Design the fixed core of a drone's outrunner motor: it carries the stator and both shaft bearings, and stands on the motor pod. Heights are from the pod's seat, on the shaft's axis.

The pod offers four M3 screws from below on a 19 mm circle and a 13.2 mm locating hole, 1.2 mm deep. The stator has a 13 mm bore and is 14 mm long, starting at 6.5 mm; its windings hang 1.9 mm lower. The bearings are 5 x 11 x 5 mm. A rotating ring with a 37 mm bore comes down to 3.5 mm. Three motor leads pass down into the pod 11.8 mm from the axis, between two screws, and cooling air should pass as well. The rotor pulls upward with 37 N and reacts with 0.69 N m. Dust and warm running are normal. Yearly quantity is 12,000.

Both bearing seats must share one axis with the stator, which points to a turned part. I use 6061-T6 aluminium, because it is light and carries the stator's heat to the flange.

A tube of 12.95 mm takes the stator with room for adhesive, and a 15 mm collar stops it at 6.5 mm. The bearings sit flush at the two ends of the tube, with 16.5 mm between their middles to resist tilting. Each seat is 10.99 mm, a light press fit, and ends at a shoulder with a 9.5 mm bore beyond. Rotor thrust pushes the lower bearing up against its shoulder, so the press fit doesn't carry it.

The flange is 30 mm across and 4 mm thick. It stays 3.5 mm inside the ring and 0.6 mm below the windings, and its full thickness is tapped M3. A 13 mm pilot, 1 mm high, centres it in the pod. Four milled scallops between the screws let leads and air through. The bearing seats are masked when the part is anodised.

The model, in FreeCAD:

```python
"""Motor base."""

import math
import FreeCAD as App
import Part
from FreeCAD import Vector

EDGE = 0.3                          # lead-in on turned pieces
MOTOR_PCD = 19
BASE_D, BASE_T, PILOT_H = 30, 4, 1
BASE_TUBE_D, BASE_COLLAR_D, BASE_BORE = 13, 15, 9.5
SCALLOP_D, SCALLOP_R = 10, 14.5
STATOR_H = 14
STATOR_Z = 6.5
STATOR_TOP = STATOR_Z + STATOR_H
BEARING_D = 11
BEARING_W = 5
BEARING_SEAT = BEARING_D - 0.01                     # a light press fit against a shoulder, with retaining compound


def polar(radius, angle):
    return radius * math.cos(math.radians(angle)), radius * math.sin(math.radians(angle))


MOTOR_SCREWS = [polar(MOTOR_PCD / 2, a) for a in range(45, 360, 90)]


def turned(*profile):
    """A solid of revolution about z through (radius, z) points."""
    points = [Vector(r, 0, z) for r, z in profile]
    face = Part.Face(Part.makePolygon(points + points[:1]))
    return face.revolve(Vector(0, 0, 0), Vector(0, 0, 1), 360)


def base_outside():
    """(radius, z) from the pilot up to the stator's seat, which leaves room for glue."""
    pilot, flange, collar, tube = BASE_TUBE_D / 2, BASE_D / 2, BASE_COLLAR_D / 2, BASE_TUBE_D / 2 - 0.025
    return [(pilot - EDGE, -PILOT_H), (pilot, EDGE - PILOT_H), (pilot, 0), (flange - EDGE, 0), (flange, EDGE), (flange, BASE_T - EDGE), (flange - EDGE, BASE_T),
            (collar, BASE_T), (collar, STATOR_Z), (tube, STATOR_Z), (tube, STATOR_TOP - EDGE), (tube - EDGE, STATOR_TOP)]


def make_motor_base():
    seat, bore = BEARING_SEAT / 2, BASE_BORE / 2
    base = turned(*base_outside(), (seat + EDGE, STATOR_TOP), (seat, STATOR_TOP - EDGE), (seat, STATOR_TOP - BEARING_W), (bore, STATOR_TOP - BEARING_W),
                  (bore, BEARING_W - PILOT_H), (seat, BEARING_W - PILOT_H), (seat, EDGE - PILOT_H), (seat + EDGE, -PILOT_H))
    scallop = Part.makeCylinder(SCALLOP_D / 2, BASE_T, Vector(SCALLOP_R, 0, 0))
    for angle in range(0, 360, 90):                 # air and leads pass between the four feet
        base = base.cut(scallop.rotated(Vector(0, 0, 0), Vector(0, 0, 1), angle))
    for x, y in MOTOR_SCREWS:
        base = base.cut(Part.makeCylinder(1.5, BASE_T, Vector(x, y, 0)))
    return base


result = make_motor_base()
Part.show(result)
```
